A drone's motor pod is split level with its arm, and spray must not get in at the split. Datum: the rotor's axis; x outward, y across, mm.
- The two cast halves stay 0.5 mm apart when screwed up.
- Their 2.2 mm rims follow (62, ±24), (30, ±62), (-30, ±62), (-60, ±27), with 12 mm corners at the first three.
- A 40 mm tube enters from -x through a sleeve 48 mm across that ends at x = -80.
- Screw bosses, 8 mm across in the upper half, stand inside at (43, ±28) and (-44, ±28).
- Lamp windows, 44 mm wide, are cut through both rims at y = ±62. Their lenses plug in 2.8 mm deep once the pod is shut, and are set in sealant all round.
- The rims are raw castings, slightly uneven. The pod is opened for repairs.
- Water, pesticide, heat from the motor. Sixteen thousand a year.

Uneven cast rims and a fixed gap of 0.5 mm call for something soft. Closed-cell foam 0.8 mm thick is squeezed by nearly 40%, which fills the unevenness and needs little screw force. A rubber cord would need a groove, and the rims are only 2.2 mm thick.

The strip is 7 mm wide. The rim itself is narrower, but a strip of 2.2 mm would be hard to lay straight, and much more than 7 mm would run into the screw bosses.

It is one horseshoe, closed at the nose and open toward the arm. Its two ends run out along the sleeve, 4 mm wide, as far as x = -80. At each lamp the outer edge steps back by 3 mm to clear the lens. The rim is cut away there, so the lens's sealant closes the split, and the 4 mm of foam behind it only holds the gasket together. An adhesive back holds it to one half while the pod is closed. A steel-rule die cuts it from sheet.

CAD program (FreeCAD, mm):

```python
"""Pod gasket."""

import math

import FreeCAD as App
import Part
from FreeCAD import Vector


def twin(half):
    """The whole outline from its half at +y."""
    return half + [(x, -y) for x, y in reversed(half) if y]


UP = Vector(0, 0, 1)
ARM_D = 40
POD_PLAN = twin([(62, 24), (30, 62), (-30, 62), (-60, 27)])
SLEEVE_D, SLEEVE_END = 48, -80
POD_GASKET, GASKET_W = 0.8, 7  # closed-cell foam, squeezed to the split
WINDOW_W = 44
LENS_Y = 62


def inset(points, by):
    """The polygon with every side moved inward."""
    corners = list(zip(points[-1:] + points[:-1], points, points[1:] + points[:1]))
    turn = math.copysign(1, sum(b[0] * c[1] - c[0] * b[1] for _, b, c in corners))
    moved = []
    for a, b, c in corners:
        m, n = (Vector(p[1] - q[1], q[0] - p[0], 0).normalize() * turn for p, q in ((a, b), (b, c)))
        step = (m + n) * (by / (1 + m.dot(n)))
        moved.append((b[0] + step.x, b[1] + step.y))
    return moved


def contoured(corners):
    """A face of the polygon whose corners (x, y, radius) are each rounded by their own."""
    points = [Vector(x, y, 0) for x, y, _ in corners]
    arcs = []
    for i, (_, _, r) in enumerate(corners):
        b = points[i]
        u = (points[i - 1] - b).normalize()
        v = (points[(i + 1) % len(points)] - b).normalize()
        half_angle = u.getAngle(v) / 2
        reach = r / math.tan(half_angle)
        middle = b + (u + v).normalize() * (r / math.sin(half_angle) - r)
        arcs.append((b + u * reach, middle, b + v * reach))
    edges = []
    for arc, following in zip(arcs, arcs[1:] + arcs[:1]):
        edges.append(Part.Arc(*arc).toShape())
        edges.append(Part.LineSegment(arc[2], following[0]).toShape())
    return Part.Face(Part.Wire(edges))


def pod_gasket_corners():
    """Along the sleeve, round the rim and behind the lenses: x, y and radius."""
    nose, fore, aft, neck = POD_PLAN[:4]
    inner, w, back = inset(POD_PLAN, GASKET_W)[:4], WINDOW_W / 2, LENS_Y - 3
    outside = [(*nose, 12), (*fore, 12), (w, LENS_Y, 0.5), (w, back, 0.5), (-w, back, 0.5), (-w, LENS_Y, 0.5), (*aft, 12), (*neck, 5), (neck[0], SLEEVE_D / 2, 0.5),
               (SLEEVE_END, SLEEVE_D / 2, 0.5), (SLEEVE_END, ARM_D / 2, 0.5)]
    half = outside + [(inner[3][0], ARM_D / 2, 1)] + [(x, y, 5) for x, y in inner[::-1]]
    return half + [(x, -y, r) for x, y, r in half[::-1]]


result = contoured(pod_gasket_corners()).extrude(UP * POD_GASKET)
Part.show(result)
```
